The robot drives nose first, and this panel is its face. Datum: floor under the drive axle; y across. Side shells end at y ±125, seam 1.5 mm. A hatch ends at z 224. The skin leans from x −340 there to −278 at z 1,000. A top cover meets the panel at z 1,022, seam 1.5 mm.

M4 inserts sit in ribs of the side shells, at y ±108, z 305, 625 and 840, 10 mm behind the skin. It carries an M22 stop switch at z 965, an M12 charging socket at z 400, and M18 ultrasonic sensors at (±60, 350). Two M12 cliff sensors at (±92, 480) look 42 degrees down and 12 outward. A camera with three 11 mm lenses, 24 mm apart, at z 872 looks 40 degrees down; two M3 screws, 84 mm apart, hold it.

A lidar, 77 mm wide, centred at x −291, stands from z 229 to 268 and must see 140 degrees at z 253 to 267. Electronics behind z 540 to 590 shed about 30 W. Between them and the panel, two loudspeakers, 52 mm square, face it at (±68, 584). Fitters remove the panel often. 600 a year.

Sensors that look down and outward need seats square to their view, and the leaning skin gives none. The panel therefore has raised pods for the camera and the two cliff sensors. Such shapes, with screw wells and a recess besides, call for a moulding, in white ABS with a 3 mm wall. The pods' sides lean so that they leave the mould.

The lidar stands wholly behind the skin, safe from knocks, and looks out through a recess 224 mm wide and 20 mm high. Six wells, 7 mm deep over a 3 mm floor, bring the M4 screws down to their inserts and sink the heads. Their 5.2 mm holes let the fitter centre the panel between its seams.

Eighteen slots, 66 x 8 mm, stand in two columns; together they open about 93 cm². The lower eight lie before the loudspeakers, pass their sound and let cool air in; the upper ten, about 51 cm², let the heat out. The round holes for switch, socket and sensors are drilled after moulding, each square to its own seat.

CAD program (CadQuery, mm):

```python
"""Rear panel. The robot drives toward -x, with this panel leading: "rear" means the nose here, and "front" the +x end."""

import math
import cadquery as cq

WALL = 3  # shells and covers
CORNER_R, ROOT_R = WALL / 2, WALL / 4  # inside corners of mouldings; the smaller at bosses, and where another piece lies close
SHUT_OFF = 4  # degrees, where the halves of a mould slide shut on each other
GAP = 0.6  # seam between two covers
SEAM = 1.5  # round the side shells, which are formed and vary more
TOP_Z, TOP_TILT = 991, 14  # the top plane, above the axle
HULL = [
    (100, 0, -361, 212, 198, 74, 117, 182, 132, 146, 139),
    (170, 0, -350, 211, 196, 74, 117, 182, 132, 146, 139),
    (240, 0, -337, 207, 194, 73, 115, 180, 130, 146, 138),
    (350, 0, -319, 200, 191, 69, 108, 175, 120, 149, 131),
    (480, 0, -306, 194, 188, 64, 98, 171, 105, 155, 121),
    (600, 2, -297, 190, 185, 59, 93, 168, 97, 156, 114),
    (720, 7, -292, 187, 183, 54, 88, 165, 92, 153, 109),
    (820, 12, -287, 185, 181, 48, 82, 162, 86, 150, 103),
    (890, TOP_TILT, -282, 184, 180, 39, 74, 160, 78, 148, 96),
    (926, TOP_TILT, -279, 183, 179, 26, 64, 159, 69, 146, 88),
    (946, TOP_TILT, -274, 180, 176, 12, 55, 157, 61, 143, 80),
    (963, TOP_TILT, -265, 171, 167, -4, 42, 152, 50, 137, 68),
    (980, TOP_TILT, -255, 161, 157, -20, 25, 144, 35, 128, 50),
    (988, TOP_TILT, -249, 155, 151, -31, 12, 138, 23, 122, 37),
    (TOP_Z, TOP_TILT, -244, 150, 146, -38, 4, 133, 15, 117, 28),
]
HULL_LEVELS = [*range(100, 860, 38), 858, 879, 896, 911, 924, 936, 947, 957, 966, 974, 980, 984.5, 987.9, 990, TOP_Z]
WHITE_TOP = [(-400, 1063), (34, 927)]  # side view of the white shell's upper edge, at the nose
SEAM_Y = 125  # the side shells end here, at the rear panel
CAMERA_PITCH = 84
FLOAT_HOLE = 5.2
BAY_FLOOR = 232
RIB_Z = {"lower": 305, "middle": 625, "upper": 840}
PANEL_SCREW_Y, PANEL_WELL = 108, (10.5, 10)  # screw wells: diameter, depth to the seat
HATCH_Z = 224
VENT = (66, 8, 68, (560, 576, 592, 608, 700, 716, 732, 748, 764))  # length, width, y, heights
STOP_Z, CHARGE_Z, SONAR_AT = 965, 400, (60, 350)  # rear panel
STOP_CUT = 22.5
LOOKOUT_AT, LOOKOUT_DIP, LOOKOUT_POD = (-296, 872), 40, (54, 19)  # x and z; half width and half height
LOOKOUT = cq.Location(cq.Plane((LOOKOUT_AT[0], 0, LOOKOUT_AT[1]), (0, -1, 0), (-1, 0, 0))) * cq.Location((0, 0, 0), (1, 0, 0), LOOKOUT_DIP)  # it sees the floor from 0.25 m before the bumper
LENS_D, LENS_X = 11, (-24, 0, 24)
EDGE_AT, EDGE_DIP, EDGE_SPLAY, EDGE_POD = (-316, 92, 480), 42, 12, 17
EDGE_WATCH = [
    cq.Location((EDGE_AT[0], s * EDGE_AT[1], EDGE_AT[2]), (0, 0, 1), -s * EDGE_SPLAY)
    * cq.Location(cq.Plane((0, 0, 0), (0, -1, 0), (-1, 0, 0)))
    * cq.Location((0, 0, 0), (1, 0, 0), EDGE_DIP)
    for s in (-1, 1)
]
DECK_Z = BAY_FLOOR - WALL
CLIFF_D = 12
LIDAR_X, LIDAR_D, LIDAR_H = -291, 77, 39  # it stands wholly inside the nose, and sees 140 degrees through a recess
LIDAR_RECESS = (112, DECK_Z + 23, DECK_Z + LIDAR_H + 4)  # half width, floor, ceiling
UP = (0, 0, 1)
TO_NOSE = (-1, 0, 0)
CLEAR = {3: 3.4, 4: 4.5, 5: 5.5, 6: 6.6}


def block(x0, x1, y0, y1, z0, z1):
    return cq.Workplane("XY").box(x1 - x0, y1 - y0, z1 - z0, centered=False).translate((x0, y0, z0))


def peg(start, way, d, length, draft=0):
    """A round peg that narrows by its draft on the way."""
    start, way = cq.Vector(start), cq.Vector(way)
    if draft:
        return cq.Solid.makeCone(d / 2, d / 2 - length * math.tan(math.radians(draft)), length, start, way)
    return cq.Solid.makeCylinder(d / 2, length, start, way)


def bodies(solids):
    return cq.Workplane("XY").newObject(list(solids))


def floored(body, way, r):
    """With the edges of its first face along the way rounded."""
    return body.faces(cq.selectors.DirectionMinMaxSelector(cq.Vector(way), False)).edges().fillet(r)


def screw_well(floor, way, d, depth, draft):
    """It widens from its floor."""
    return floored(cq.Workplane(obj=peg(floor, way, d, depth, -draft)), way, ROOT_R)


def new_edges(body, *parts):
    """The edges where the parts of a body meet: those that lie on no edge of a part."""
    old = cq.Compound.makeCompound([edge for part in parts for edge in part.edges().vals()])
    return body.edges().filter(lambda e: old.distance(cq.Vertex.makeVertex(*e.positionAt(0.5).toTuple())) > 0.01)


def rounded_loft(rows, plane="XY"):
    """rows: height above the plane, x0, x1, y0, y1, corner radius."""
    sections = [
        cq.Sketch().rect(x1 - x0, y1 - y0).vertices().fillet(r).moved(cq.Location(cq.Vector((x0 + x1) / 2, (y0 + y1) / 2, h)))
        for h, x0, x1, y0, y1, r in rows
    ]
    return cq.Workplane(plane).placeSketch(*sections).loft()


def row_at(rows, z):
    """The row at height z, on curves that pass through all rows without overshoot."""
    steps = [b[0] - a[0] for a, b in zip(rows, rows[1:])]
    rates = [[(v - u) / h for u, v in zip(a, b)] for a, b, h in zip(rows, rows[1:], steps)]
    slopes = [rates[0], *([2 * p * q / (p + q) if p * q > 0 else 0 for p, q in zip(a, b)] for a, b in zip(rates, rates[1:])), rates[-1]]
    k = max(0, min(sum(r[0] <= z for r in rows) - 1, len(steps) - 1))
    t, h = (z - rows[k][0]) / steps[k], steps[k]
    return [(1 + 2 * t) * (1 - t) ** 2 * a + t * (1 - t) ** 2 * h * p + t * t * (3 - 2 * t) * b + t * t * (t - 1) * h * q for a, b, p, q in zip(rows[k], rows[k + 1], slopes[k], slopes[k + 1])]


def plan(rows, z):
    """The control polygon of the plan outline at z."""
    z, tilt, rear, w, rear_w, shoulder, bevel_x, bevel_y, cheek_x, cheek_y, front = row_at(rows, z)
    half = [(rear, 0.3 * rear_w), (rear, 0.6 * rear_w), (rear + 16, 0.92 * rear_w), (rear + 85, rear_w + 2), (shoulder - 150, w), (shoulder - 35, w), (shoulder, w), (bevel_x, bevel_y), (cheek_x, cheek_y), (front - (front - cheek_x) / 5, 0.52 * cheek_y)]
    ring = [(rear, 0), *((x, -y) for x, y in half), (front, 0), *half[::-1]]
    return [cq.Vector(x, y, z - x * math.tan(math.radians(tilt))) for x, y in ring]


def plan_outline(rows, z, wall):
    """The closed outline at z, one wall inside the skin."""
    ring, above, below = plan(rows, z), plan(rows, z + 0.1), plan(rows, z - 0.1)
    up = (ring[5] - ring[0]).cross(ring[-5] - ring[0]).normalized()
    n = len(ring)
    points = []
    for k, p in enumerate(ring):
        a, b = (up.cross(v).normalized() for v in (p - ring[k - 1], ring[(k + 1) % n] - p))
        inward, rise = (a + b).normalized(), above[k] - below[k]
        points.append(p + inward * (wall * math.hypot(1, rise.dot(inward) / rise.dot(up)) / inward.dot(a) ** 0.7))
    # a uniform cubic B-spline passes its knots at these places
    knots = [(points[k - 1] + points[k] * 4 + points[(k + 1) % n]) * (1 / 6) for k in range(n)]
    start = (points[1] - points[-1]) * 0.5
    edge = cq.Edge.makeSpline(knots, tangents=[start] + [None] * (n - 1), periodic=True, parameters=range(n + 1), scale=False)
    return cq.Wire.assembleEdges([edge])


def hull(wall=0):
    """The body from the skirt up; with a wall, the room inside it."""
    return cq.Workplane(obj=cq.Solid.makeLoft([plan_outline(HULL, z, wall) for z in HULL_LEVELS if z <= TOP_Z - wall]))


HULL_BODY, HULL_ROOM = hull(), hull(WALL)


def seat_on(body, y, z):
    """A place on the rear of a body, with z along the outward normal."""
    inside = cq.Edge.makeLine(cq.Vector(-600, y, z), cq.Vector(0, y, z)).intersect(body.val())
    point = min((v.Center() for v in inside.Vertices()), key=lambda p: p.x)
    spot = cq.Vertex.makeVertex(*point.toTuple())
    normal = min(body.faces().vals(), key=lambda f: f.distance(spot)).normalAt(point)
    return cq.Location(cq.Plane(point, cq.Vector(0, 0, 1).cross(normal), normal))


def through(seat, d, depth=8):
    return peg((0, 0, 2), (0, 0, -1), d, depth + 2).moved(seat)


def panel_seats():
    """The rear panel's drilled holes: place and diameter."""
    fittings = [(0, STOP_Z, STOP_CUT), (0, CHARGE_Z, 12.2), *((s * SONAR_AT[0], SONAR_AT[1], 18.5) for s in (-1, 1))]
    lookout = [*((x, LENS_D + 1) for x in LENS_X), *((s * CAMERA_PITCH / 2, CLEAR[3]) for s in (-1, 1))]
    return [
        *((seat_on(HULL_BODY, y, z), d) for y, z, d in fittings),
        *((LOOKOUT * cq.Location(cq.Vector(x, 0, 0)), d) for x, d in lookout),
        *((place, CLIFF_D + 0.5) for place in EDGE_WATCH),
    ]


def rib_seat(z):
    """The x at which a screw well of the rear panel bears on its rib."""
    return round(seat_on(HULL_BODY, PANEL_SCREW_Y, z).toTuple()[0][0]) + PANEL_WELL[1]


def panel_wells():
    seats = [(rib_seat(z), z) for z in RIB_Z.values()]
    return [(x, s * PANEL_SCREW_Y, z) for s in (-1, 1) for x, z in seats]


def nose_bodies(z0, z1, wells):
    """A part of the nose between the side shells, with wells for its screws: its outside, and the room in it."""
    outer = (
        HULL_BODY.intersect(block(-400, -200, SEAM - SEAM_Y, SEAM_Y - SEAM, z0, z1))
        .cut(bodies(screw_well((x - WALL, y, z), TO_NOSE, PANEL_WELL[0], 30, 1).val() for x, y, z in wells))
        .cut(bodies(peg(seat, TO_NOSE, FLOAT_HOLE, WALL + 1) for seat in wells))
    )
    bosses = bodies(peg(seat, TO_NOSE, PANEL_WELL[0] + 5, 30, -1) for seat in wells)
    room = new_edges(HULL_ROOM.cut(bosses), HULL_ROOM, bosses).fillet(ROOT_R)
    # all that lies above the white shell
    dark_zone = cq.Workplane("XZ").polyline([*WHITE_TOP, (WHITE_TOP[1][0], 1200), (-400, 1200)]).close().extrude(300, both=True)
    return outer, room, block(-395, -255, -200, 200, 50, 1100).cut(dark_zone)


def lookout_pod(wall=0):
    w, h = (size - wall for size in LOOKOUT_POD)
    return rounded_loft([(z, -w - k, w + k, -h - 12, h + k, 7 - wall + k) for z, k in ((-50, 3), (-wall, 0))], cq.Plane(LOOKOUT))


def edge_pods(wall=0):
    """Seats for the leading cliff sensors. Their sides lean by more than they are splayed, so that they leave the mould."""
    half = EDGE_POD - wall
    return [rounded_loft([(z, -half - lean, half + lean, -half - 12, half + k, 7 - wall + k) for z, k, lean in ((-50, 3, 18), (-wall, 0, 0))], cq.Plane(place)) for place in EDGE_WATCH]


def lidar_recess(wall=0):
    half, floor, ceiling = LIDAR_RECESS
    recess = rounded_loft([(x, -half - k, half + k, floor - k, ceiling + k, 4 + k) for x, k in ((LIDAR_X - 60, wall + 1), (LIDAR_X + wall, wall))], "YZ")
    return floored(recess, TO_NOSE, CORNER_R + wall)


def lidar_room():
    """The lidar's way through the floor and the back of its recess. Its top leans, because the mould shuts there."""
    r, floor = LIDAR_D / 2 + 1.5, LIDAR_RECESS[1]
    x0, x1, lean = LIDAR_X - r - 10, LIDAR_X + r + 10, math.tan(math.radians(SHUT_OFF))
    below = (
        cq.Workplane("XZ")
        .polyline([(x0, floor - 20), (x1, floor - 20), (x1, floor + (2 * r + 10) * lean), (x0, floor - 10 * lean)])
        .close()
        .extrude(r + 10, both=True)
    )
    way = cq.Workplane(obj=peg((LIDAR_X, 0, floor - 8), UP, 2 * r, 16)).intersect(below)
    return way.union(block(LIDAR_X - 2, LIDAR_X + 10, -r - 0.5, r + 0.5, floor - 8, DECK_Z + LIDAR_H + 1.5))


def rear_panel_bodies():
    length, width, vent_y, heights = VENT
    skin, room, keep = nose_bodies(HATCH_Z + GAP / 2, 1100, panel_wells())

    pods = bodies(pod.val() for pod in (lookout_pod(), *edge_pods()))
    outer = new_edges(skin.union(pods), skin, pods).fillet(CORNER_R)
    vents = (
        cq.Workplane("YZ", origin=(-400, 0, 0))
        .pushPoints([(s * vent_y, z) for s in (-1, 1) for z in heights])
        .slot2D(length, width)
        .extrude(150)
    )
    outer = outer.cut(lidar_recess()).cut(vents)

    pod_rooms = bodies(
        floored(pod, cq.Plane(place).zDir * -1, CORNER_R).val()
        for pod, place in zip((lookout_pod(WALL), *edge_pods(WALL)), (LOOKOUT, *EDGE_WATCH))
    )
    hollow = room.union(pod_rooms)
    recess = lidar_recess(WALL)
    hollow = new_edges(hollow.cut(recess), hollow, recess).fillet(CORNER_R)
    return outer, hollow.union(lidar_room()), keep


outer, room, keep = rear_panel_bodies()

# a moulded shell: its outside, trimmed at the parting, less the room that the core forms
result = outer.cut(bodies(through(seat, d) for seat, d in panel_seats())).intersect(keep).cut(room)
```
